Please design the lens that sits on the right of a pair of sunglasses, seen from the front. It is blue, without optical power, of filter category 1 under ISO 12312-1, and blocks at least 99% of ultraviolet.

It goes into a springy plastic rim, without glue. With x from the centre line of the pair and z up from the table, the rim's opening is a rounded rectangle from x 12.1 to 62.8 and z 2.9 to 31.7. Round it runs a 118° V-groove, 0.7 mm deep, which follows a sphere of radius 257.8 mm, centred behind the pair at x 0 and z 45.2. The rim reaches 2.2 mm before and behind the groove's root. At the outer end, round z 19.8, the groove has a pocket with a floor of 4 x 1.6 mm at x 64.0.

A thumb wipes the lens with 10 N, and it meets sweat, sunscreen and grit. We need 100,000 a year, all of this one shape.

With one shape in this number, I mould the lens to its finished outline instead of edging blanks. It is polycarbonate, with the dye and a UV400 absorber in the resin, and gets a hard coat against grit.

Both faces are concentric with the groove's sphere and 1.8 mm apart. That even thickness gives only about 0.01 dioptre, and leaves each face 1.3 mm below the edge of the rim.

The edge is a 118° ridge to match the groove, so both flanks bear and hold the lens against the thumb. It stands 0.75 mm out from the opening, 0.05 more than the groove is deep, so the stretched rim keeps it from rattling. The mould parts along the ridge, and the flanks are their own draft.

The gate needs a flat place, so I cut the ridge off at x 63.2. Its stub then has 0.8 mm to the floor of the pocket. Along the flat the ridge enters the rim by as little as 0.4 mm, which I accept at one end only.

The part in FreeCAD (millimetres):

```python
"""Right lens."""

import FreeCAD as App
import Part
from FreeCAD import Vector
from math import cos, dist, radians, sin, sqrt, tan

RING_SPAN = 9  # points to each edge of a closed curve
REACH = 12  # of the walls, to each side of their middle
CURVE_R = 260  # base 2
TILT = 6  # lower edge toward the cheeks
FRONT_T = 4.4
MID_DEPTH = FRONT_T / 2
EYE_Z = 18
OPENING = [(39, 2.9), (30, 3.3), (22, 4.8), (17.3, 7), (13.6, 11.8), (12.1, 18.5), (13.6, 25.5), (17.5, 28.6), (28, 31),
           (44, 31.7), (56, 30.7), (60.2, 28.7), (62.6, 23), (62.3, 14), (60.2, 7.8), (55.5, 4.5), (48, 3.2)]
LENS_T = 1.8
BEVEL, GROOVE = 118, 0.7  # the standard V-bevel for spectacle rims
LENS_GRIP = 0.05  # the rim is stretched so far all round, against rattle
GATE_FLAT_X = 63.2
PIVOT_X, PIVOT_Z = 66.9, 20.5
PIVOT_STAND = 2.7  # of the temple's pivot behind the back of the rim; here it only sets the middle of the walls
CENTRE = Vector(0, CURVE_R * cos(radians(TILT)), EYE_Z + CURVE_R * sin(radians(TILT)))


def at_depth(x, z, depth):
    """The point at x, z that lies so deep behind the face of the front."""
    return Vector(x, CENTRE.y - sqrt((CURVE_R - depth) ** 2 - x ** 2 - (z - CENTRE.z) ** 2), z)


PIVOT = at_depth(PIVOT_X, PIVOT_Z, FRONT_T) + Vector(0, PIVOT_STAND, 0)


def behind(depth):
    """All that lies deeper than this behind the face."""
    return Part.makeSphere(CURVE_R - depth, CENTRE)


def spline(spots, knots, tangent):
    """The cubic curve that passes each spot at its knot, with tangent as its exact derivative at both ends."""
    spans = [b - a for a, b in zip(knots, knots[1:])]
    chords = [(b - a) * (1 / span) for a, b, span in zip(spots, spots[1:], spans)]
    inner = range(1, len(spans))
    slopes = [tangent] * len(spots)
    for _ in range(50):  # each pass at least halves the error of the slopes
        for i in inner:
            before, after = spans[i - 1], spans[i]
            pull = (chords[i - 1] * 3 - slopes[i - 1]) * after + (chords[i] * 3 - slopes[i + 1]) * before
            slopes[i] = pull * (0.5 / (before + after))

    poles = [spots[0], spots[0] + tangent * (spans[0] / 3)]
    for i in inner:
        a = spots[i - 1] + slopes[i - 1] * (spans[i - 1] / 3)
        b = spots[i] - slopes[i] * (spans[i - 1] / 3)
        poles.append(b + (b - a) * (spans[i] / spans[i - 1]))
    poles += [spots[-1] - tangent * (spans[-1] / 3), spots[-1]]

    curve = Part.BSplineCurve()
    curve.buildFromPolesMultsKnots(poles, [4] + [1] * len(inner) + [4], knots, False, 3)
    return curve


def ring(points, out, place):
    """The edges of the closed curve through points, widened by out; place(x, z) sets it in space."""
    knots = [0.0]
    for a, b in zip(points, points[1:] + points[:1]):
        knots.append(knots[-1] + dist(a, b))

    def closed(spots):
        tangent = (spots[1] - spots[-1]).normalize()
        return spline(spots + spots[:1], knots, tangent)

    flat = closed([Vector(x, z, 0) for x, z in points])
    ways = [flat.getDN(knot, 1).normalize() * out for knot in knots[:-1]]
    curve = closed([place(x - way.y, z + way.x) for (x, z), way in zip(points, ways)])
    cuts = [*knots[:-1:RING_SPAN], knots[-1]]
    return [curve.toShape(a, b) for a, b in zip(cuts, cuts[1:])]


def walled(points, out, *levels):
    """A solid through the front. Its walls run from level to level, each (depth, widening), and end widened by out."""
    ends = [ring(points, out, lambda x, z: Vector(x, PIVOT.y / 2 + run, z)) for run in (-REACH, REACH)]
    rings = [ends[0], *(ring(points, wider, lambda x, z: at_depth(x, z, depth)) for depth, wider in levels), ends[1]]
    return Part.makeLoft([Part.Wire(edges) for edges in rings], True, True)


def bevelled(out):
    """A V-edge that follows the curve of the rim at half its depth; its ridge stands out from the right opening."""
    foot = out - MID_DEPTH / tan(radians(BEVEL / 2))
    return walled(OPENING, foot, (0, foot), (MID_DEPTH, out), (FRONT_T, foot))


def make_right_lens():
    beyond_flat = Part.makeBox(REACH, CURVE_R, CURVE_R, Vector(GATE_FLAT_X, -CURVE_R / 2, -CURVE_R / 2))
    return (
        bevelled(GROOVE + LENS_GRIP)
        .common(behind(MID_DEPTH - LENS_T / 2))
        .cut(behind(MID_DEPTH + LENS_T / 2))
        .cut(beyond_flat)
    )


result = make_right_lens()
Part.show(result)
```
